Everything in a two-axis tilt drive stands on this part. Its upper face lies 165 mm below the tilt axes; positions are from the point under their crossing. Two upright supports stand on it at y = ±159 to ±177, with feet 136 mm long in x. A motor and gearbox, 80 mm square, lie along y from −135 to 116 with their axis 135 mm below the tilt axes, and end in a bracket at y = 116 to 132. Their pinion turns a gear sector of 112.5 mm pitch radius, at y = 137 to 157, about the pitch axis, which runs along y. The machine holds the part by M8 screws at x = ±88, y = ±100. One drive stands on a plate and is screwed from below; the other hangs, with packers 32 mm wide on the part's upper face, and is screwed from above. Where the drive stands on a lifting column, the column's cable comes up at x = −67, y = 30. Nothing may reach lower than 190 mm below the axes. The drive carries a 150 kg patient and 30 kg of its own moving parts, and tilts with up to 400 N m. Production is 120 a year.

The motor reaches 175 mm below the axes, deeper than the part's upper face. A window 88 mm wide and 274 mm long lets it sink into the plate's own thickness. With 12 mm of plate the underside is at 177 mm, so the motor doesn't stick out below. The bracket's foot fits into the same window. It is 87.8 mm wide, a closer fit than a laser surely cuts in 12 mm plate, so the window's sides are milled to 88 mm there.

The plate is 210 × 360 mm, laser-cut from 6061. When the drive rolls, 400 N m/0.336 m plus half of 180 kg, 883 N, makes 2.1 kN at one support, 68 mm outside the M8 screws, or 141 N m. Beside the window two strips of 61 mm remain. Less their M8 holes they have 2.5 cm³, which gives 55 MPa.

The highest load comes when the drive pitches. The pinion then pushes with 400 N m/0.1125 m, 3.56 kN. The support beside it takes 94% of that, 165 mm above the plate, or 550 N m at its foot; the bracket takes 187 N m the other way. One strip is bent up and the other down, and their middles are 149 mm apart: (550 N m × 68 mm − 187 N m × 24 mm)/149 mm makes 221 N m in each. The weight bends the two strips down with 883 N × 68 mm, 60 N m together. The teeth's push apart, 1.29 kN, lifts the support but presses the pinion down at y = 147, so it takes only 22 N m off that. The strip that is bent down gets half of the rest, 19 N m, and so 240 N m in all. One strip has 1.27 cm³, which gives 189 MPa, if the strips' stiffness in twist is left out. 6061-T6 yields at 240 MPa, so the margin is 1.3.

Reamed dowel holes place the supports, so both bearings come into line again after a repair. Screws from below are countersunk, because the plate lies flat on its neighbour. The M8 holes are tapped through.

The part in CadQuery (millimetres):

```python
"""Bed plate. The origin is where the tilt axes cross, 165 mm above the plate's upper face."""

import cadquery as cq

BOTH = (-1, 1)
SCREW_D = 8
CLEARANCE = 9
SUNK_HEAD = SCREW_D * 2.24
PIN_PRESS = 0.03


def corners(a, b):
    return [(i * a, j * b) for i in BOTH for j in BOTH]


COLUMN_X = -515
BED_TOP, BED_T, BED_X, BED_WINDOW_X, BED_WINDOW_Y = -165, 12, 105, 44, (-140, 134)
BED_UNDER = BED_TOP - BED_T
CHEEK_Y = 159
CHEEK_T = 18
CHEEK_OUT = CHEEK_Y + CHEEK_T
GEARBOX_Y = 116
BRACKET_T = 16
SEAT_X = -476
CHEEK_SCREWS = corners(58, CHEEK_Y + CHEEK_T / 2)
CHEEK_DOWELS = corners(43, CHEEK_Y + CHEEK_T / 2)
DOWEL_D = 6
BRACKET_SCREWS = [(s * 62, GEARBOX_Y + BRACKET_T / 2) for s in BOTH]
BED_HOLES = corners(88, 100)
ACTUATOR_WAY = (COLUMN_X - 28, 30, 14)  # x, y, d

top = cq.Workplane("XY", origin=(0, 0, BED_TOP))
under = cq.Workplane(cq.Plane(origin=(0, 0, BED_UNDER), xDir=(-1, 0, 0), normal=(0, 0, -1)))

window = (
    cq.Workplane("XY", origin=(0, 0, BED_UNDER))
    .center(0, sum(BED_WINDOW_Y) / 2)
    .rect(2 * BED_WINDOW_X, BED_WINDOW_Y[1] - BED_WINDOW_Y[0])
    .extrude(BED_T)
    .edges("|Z")
    .fillet(2)
)

result = (
    cq.Workplane("XY", origin=(0, 0, BED_UNDER))
    .rect(2 * BED_X, 2 * CHEEK_OUT + 6)
    .extrude(BED_T)
    .edges("|Z")
    .fillet(14)
    .cut(window)
    .copyWorkplane(under)
    .pushPoints(CHEEK_SCREWS + BRACKET_SCREWS)
    .cskHole(CLEARANCE, SUNK_HEAD, 90)
    .copyWorkplane(top)
    .pushPoints(CHEEK_DOWELS)
    .hole(DOWEL_D - PIN_PRESS)
    .copyWorkplane(top)
    .pushPoints(BED_HOLES)
    .hole(SCREW_D)
    .copyWorkplane(top)
    .pushPoints([(ACTUATOR_WAY[0] - SEAT_X, ACTUATOR_WAY[1])])
    .hole(ACTUATOR_WAY[2])
)
```
